The side of a hydraulic oil tank has a service opening below the oil level, closed by a flat bolted lid. Seal it.

- The frame round the opening is 420 × 280 mm outside and 348 × 208 mm inside, flat and painted. It is 12.7 mm thick; the lid is 6.35 mm.
- Fourteen M8 bolts stand along the middle of the frame, on a rectangle of 384 × 244 mm. They are 96 mm apart on the long sides and 81 mm on the short ones.
- Mineral oil at up to 75 °C, with less than half a metre of head.
- The lid is opened underground for cleaning, and the seal must go back on without glue.
- 40 a year, plus spares.

Pressure is tiny, under 5 kPa, so the seal's real task is to follow welded, painted faces between bolts up to 96 mm apart. Soft sheet does this better than a thin hard gasket. NBR stands mineral oil at 75 °C.

I take 3 mm sheet and let the bolts squeeze it to 2.5 mm. That is a sixth of its thickness, which leaves half a millimetre for warp.

The gasket covers the full 36 mm width of the frame. The bolts pass through it in 9 mm holes and hold it in place while the lid is offered up, so it needs no glue. Rubber on both sides of each bolt also keeps the lid from bending over an inner strip.

It is cut by laser straight from sheet, with no die to make for so few, and spares come from the same file.

CAD program (build123d, mm):

```python
"""Tank gasket."""

from functools import cache
from build123d import *

CLEAR = {3: 3.4, 6: 6.6, 8: 9, 10: 11, 12: 13.5, 16: 17.5, 20: 22}  # clearance holes
TANK_LID = (420, 280)
TANK_RIM = 36
TANK_BOLT_ROWS = (5, 4)
GASKET_T = 3


def outline(*corners, on=Plane.XY):
    """A closed outline; a corner (x, y, r) is rounded."""
    with BuildSketch(on) as sketch:
        Polygon(*[corner[:2] for corner in corners], align=None)
        for x, y, r in (corner for corner in corners if len(corner) > 2 and corner[2]):
            fillet(sketch.vertices().sort_by_distance((x, y, 0))[0], r)
    return sketch.sketch


def panel(x0, x1, y0, y1, r=0, on=Plane.XY):
    return outline((x0, y0, r), (x1, y0, r), (x1, y1, r), (x0, y1, r), on=on)


def discs(d, points=((0, 0),), on=Plane.XY):
    with BuildSketch(on) as sketch:
        with Locations(*points):
            Circle(d / 2)
    return sketch.sketch


def cut(sketch, depth):
    extrude(sketch, amount=depth, mode=Mode.SUBTRACT)


TANK_HOLES = [((TANK_LID[0] - TANK_RIM) * (i / (TANK_BOLT_ROWS[0] - 1) - 0.5), (TANK_LID[1] - TANK_RIM) * (k / (TANK_BOLT_ROWS[1] - 1) - 0.5))
              for i in range(TANK_BOLT_ROWS[0]) for k in range(TANK_BOLT_ROWS[1]) if i in (0, TANK_BOLT_ROWS[0] - 1) or k in (0, TANK_BOLT_ROWS[1] - 1)]


def tank_mouth(t, at=(0, 0)):
    x, y = TANK_LID[0] / 2 - TANK_RIM, TANK_LID[1] / 2 - TANK_RIM
    cut(panel(at[0] - x, at[0] + x, at[1] - y, at[1] + y, 15), t)


def lid_plate(t, hole):
    x, y = TANK_LID[0] / 2, TANK_LID[1] / 2
    extrude(panel(-x, x, -y, y, TANK_RIM / 2), amount=t)
    cut(discs(hole, TANK_HOLES), t)


@cache
def make_tank_gasket():
    with BuildPart() as gasket:
        lid_plate(GASKET_T, CLEAR[8])
        tank_mouth(GASKET_T)
    return gasket.part


result = make_tank_gasket()
```
